- Every cable from the control cabinet enters a robot arm's base through this plate.
- Datum: plate centre, x across, y up.
- Behind it: a flat face 206 x 130 mm with a 174 x 92 window, and M5 threads at x = 0 and ±90, y = ±54. A thin foam gasket lies between.
- Two heavy-duty connectors at (10, 0) and (68, 0): bodies 34 x 61, flanges 43 x 93, M4 screws on 32 x 83.
- Air fitting M12x1 at (-66, -38); pressed M5 earth stud at (-36, -37).
- A 58 x 62 battery board passes through, centred at (-52, 13). Its hatch is held by M3 screws 37 mm above and below that point.
- Load: plugging and levering the connectors by hand.
- Dust and splashes, IP54. 300 a year.

One flat plate can hold all the connections, so they are fitted to it on the bench and go on together. I cut it by laser from 4 mm S235. That thickness gives an M4 thread nearly six pitches and an M3 thread eight, so neither the connectors nor the hatch need nuts behind the plate.

At 198 x 124 mm it laps the window by 12 mm at the sides and 16 mm above and below, which leaves room for gasket and screws. The connector cut-outs are 35 x 62 mm with 23 mm of steel between them. The battery opening is 60 x 64 mm, 1 mm clear of the board all round. The threads are drilled and tapped in a jig after cutting. Tumbling takes off the burrs, and powder coating protects the steel. The earth stud is pressed in before coating. Its thread and a 14 mm spot round it on the back are masked, so that the earth lug seats on bare steel, and the tapped holes are plugged, since paint would jam their screws.

CAD program (OpenSCAD, mm):

```openscad
// Connector plate.

$fn = 96;

CLEAR_M5 = 5.5;
PLATE_W = 198;
PLATE_H = 124;
PLATE_T = 4;
PLATE_SCREWS = [for (u = [-90, 0, 90], v = [-54, 54]) [u, v]];
CONNECTORS = [[10, 0], [68, 0]];
CONNECTOR_SCREWS = [32, 83];
CONNECTOR_CUTOUT = [35, 62];
AIR_INLET = [-66, -38];
EARTH_STUD = [-36, -37];
BOARD_AT = [-52, 13];
BOARD_W = 58;
BOARD_H = 62;
HATCH_SCREWS = [[0, -37], [0, 37]];

function corners(size, at = [0, 0]) =
    [for (i = [-1, 1], j = [-1, 1]) at + [i * size[0] / 2, j * size[1] / 2]];

function connector_holes() =
    [for (at = CONNECTORS) each corners(CONNECTOR_SCREWS, at)];

function hatch_holes() = [for (at = HATCH_SCREWS) BOARD_AT + at];

module rounded_rectangle(size, r) {
    offset(r = r)
        square([size[0] - 2 * r, size[1] - 2 * r], center = true);
}

module holes(spots, d) {
    for (at = spots)
        translate(at)
            circle(d = d);
}

linear_extrude(height = PLATE_T)
    difference() {
        rounded_rectangle([PLATE_W, PLATE_H], 6);
        for (at = CONNECTORS)
            translate(at)
                rounded_rectangle(CONNECTOR_CUTOUT, 3);
        translate(BOARD_AT)
            rounded_rectangle([BOARD_W + 2, BOARD_H + 2], 1);
        holes(PLATE_SCREWS, CLEAR_M5);
        holes(connector_holes(), 4);
        holes([AIR_INLET], 12);
        holes([EARTH_STUD], 5);
        holes(hatch_holes(), 3);
    }
```
